The inner link of a robot finger is a bare spine, 7.6 mm thick, with ropes inside. It needs a broad gripping face and a housing round it. A separate 1.5 mm plate closes the right side, its outer face 10.5 mm from the spine's mid-plane.

Origin: the base joint; x runs outward parallel to the spine's gripping edge, which is at z = 11.8. The back edge starts at z = −11.8 and rises 3.8° toward it. M2 threads in the spine's right flank are at (21.5, 0.2) and (56.6, −2.6).

The knuckle has a radius of 15.4 round the origin, the fingertip's hub 9.7 round (70, 2.3). Fully closed, the palm's edge reaches (19.4, 14.2) and its pad's edge (23.0, 14.5); the palm rises outward at 39°. The next finger is 25 mm away, centre to centre.

It bears 10 N of the payload. A motor with little to spare lifts it, so keep it light. 180 a year.

I make it a hollow saddle that drops over the spine from the gripping side, milled from 6061 billet. At 180 a year a casting tool would not pay.

It runs from x = 16.4 to 59.6, which leaves 1 mm to the knuckle and 0.7 to the fingertip's hub. With the plate it is 21 mm wide, well clear of the next finger. The face lies at z = 14.2, and the lengthwise edges on the gripping side are rounded by 3 mm so that they don't mark parts.

Toward the knuckle the face slopes down at 39°, parallel to the palm when the finger is closed, and passes the pad by about 0.5 mm.

The load is small, so the weight comes out: the left wall and the back are 1.3 mm. At the knuckle end the left wall is bevelled, 0.7 mm deep over 3.5 mm, and thins to 0.86 mm where the hollow begins. The hollow is milled from the right, with corners that an ordinary cutter leaves, and the plate then closes it. Solid metal stays round the two screws, which clamp plate and saddle to the spine together.

The model, in CadQuery:

```python
"""Link cover. A hollow saddle on the spine, bevelled on the left toward the knuckle, and closed on the right by the link plate."""

import math
import cadquery as cq

LINK_LENGTH = 70
HALF = 12.3
SPINE_HALF, SPINE_R, SPINE_END_R = 3.8, 11.8, 9.5
LINK_COVER_HALF, LINK_COVER_FROM, LINK_COVER_TO, LINK_COVER_TOP = 10.5, 16.4, 59.6, 14.2
LINK_PLATE_T, LINK_WALL, LINK_HOLLOW_FROM, LINK_HOLLOW_TO = 1.5, 1.3, 24, 54.2
RELIEF_LENGTH, RELIEF_DEPTH = 3.5, 0.7
LINK_COVER_SCREWS = ((21.5, -0.5), (56.5, -4.5))
SPINE_TAPER = math.asin((SPINE_R - SPINE_END_R) / LINK_LENGTH)


def flank(y):
    """A side view: x to the right, z up. It extrudes toward -y."""
    return cq.Workplane("XZ", origin=(0, y, 0))


def block(x0, x1, y0, y1, z0, z1):
    return cq.Workplane("XY").box(x1 - x0, y1 - y0, z1 - z0, centered=False).translate((x0, y0, z0))


def back(x):
    """Height of the sloping back at x."""
    return 0.2 - SPINE_R + x * math.tan(2 * SPINE_TAPER)


LINK_PLATE_Y = LINK_PLATE_T - LINK_COVER_HALF
LINK_COVER_HOLES = [
    (x * math.cos(SPINE_TAPER) - z * math.sin(SPINE_TAPER), x * math.sin(SPINE_TAPER) + z * math.cos(SPINE_TAPER))
    for x, z in LINK_COVER_SCREWS
]
LINK_COVER_BACK = [(x, back(x)) for x in (LINK_COVER_FROM, LINK_COVER_TO)]
LINK_COVER_GRIP = [(LINK_COVER_TO - 2.3, LINK_COVER_TOP), (LINK_COVER_FROM + 7, LINK_COVER_TOP)]
GRIP_ROUND, BACK_ROUND, CREST_ROUNDS = 3, 2, (2, 3)
LINK_NEAR_BAYS, LINK_FAR_BAY = ((-8.3, -2.4), (2.6, 9.1)), -0.2  # hollows beside the screws


def link_cover_outline():
    side = (
        flank(HALF)
        .polyline([*LINK_COVER_BACK, (LINK_COVER_TO, LINK_COVER_TOP - 2.7), *LINK_COVER_GRIP, (LINK_COVER_FROM, LINK_COVER_TOP - 5.7)])
        .close()
        .extrude(2 * HALF)
    )
    for (x, z), radius in zip(LINK_COVER_GRIP, CREST_ROUNDS):
        side = side.edges(cq.selectors.NearestToPointSelector((x, 0, z))).fillet(radius)
    return side


rebate = LINK_COVER_TOP - GRIP_ROUND
cover = (
    flank(LINK_COVER_HALF)
    .polyline([*LINK_COVER_BACK, (LINK_COVER_TO, LINK_COVER_TOP), (LINK_COVER_FROM, LINK_COVER_TOP)])
    .close()
    .extrude(2 * LINK_COVER_HALF)
    .edges("|X")
    .fillet(GRIP_ROUND)
    .faces(">Y")
    .edges("<Z")
    .fillet(BACK_ROUND)
    .intersect(link_cover_outline())
)

relief = (
    cq.Workplane("XY", origin=(0, 0, -SPINE_R))
    .polyline([
        (LINK_COVER_FROM, LINK_COVER_HALF - RELIEF_DEPTH),
        (LINK_COVER_FROM + RELIEF_LENGTH, LINK_COVER_HALF),
        (LINK_COVER_FROM, LINK_COVER_HALF),
    ])
    .close()
    .extrude(SPINE_R + LINK_COVER_TOP)
)
cover = cover.cut(relief)
cover = cover.cut(block(0, LINK_LENGTH, -LINK_COVER_HALF, LINK_PLATE_Y, -SPINE_R, rebate))

hollow_floor = LINK_COVER_HALF - LINK_WALL
hollow_mouth = hollow_floor - 2 * LINK_COVER_HALF
hollow = (
    flank(hollow_floor)
    .polyline([
        (LINK_HOLLOW_FROM, back(LINK_HOLLOW_FROM) + LINK_WALL),
        (LINK_HOLLOW_TO, back(LINK_HOLLOW_TO) + LINK_WALL),
        (LINK_HOLLOW_TO, rebate),
        (LINK_HOLLOW_FROM, rebate),
    ])
    .close()
    .extrude(2 * LINK_COVER_HALF)
    .edges("|Y")
    .fillet(3.2)
)
bays = [(LINK_COVER_FROM + LINK_WALL, LINK_HOLLOW_FROM + 6, low, high) for low, high in LINK_NEAR_BAYS]
bays.append((LINK_HOLLOW_TO - 6, LINK_COVER_TO - LINK_WALL, LINK_FAR_BAY, rebate))
for x0, x1, low, high in bays:
    hollow = hollow.union(block(x0, x1, hollow_mouth, hollow_floor, low, high).edges("|Y").fillet(2.6))
cover = cover.cut(hollow)

cover = cover.cut(block(0, LINK_LENGTH, -SPINE_HALF, SPINE_HALF + 0.08, -SPINE_R, SPINE_R + 0.05))
cover = cover.cut(flank(0).pushPoints(LINK_COVER_HOLES).circle(2.2 / 2).extrude(LINK_COVER_HALF))

result = cover
```
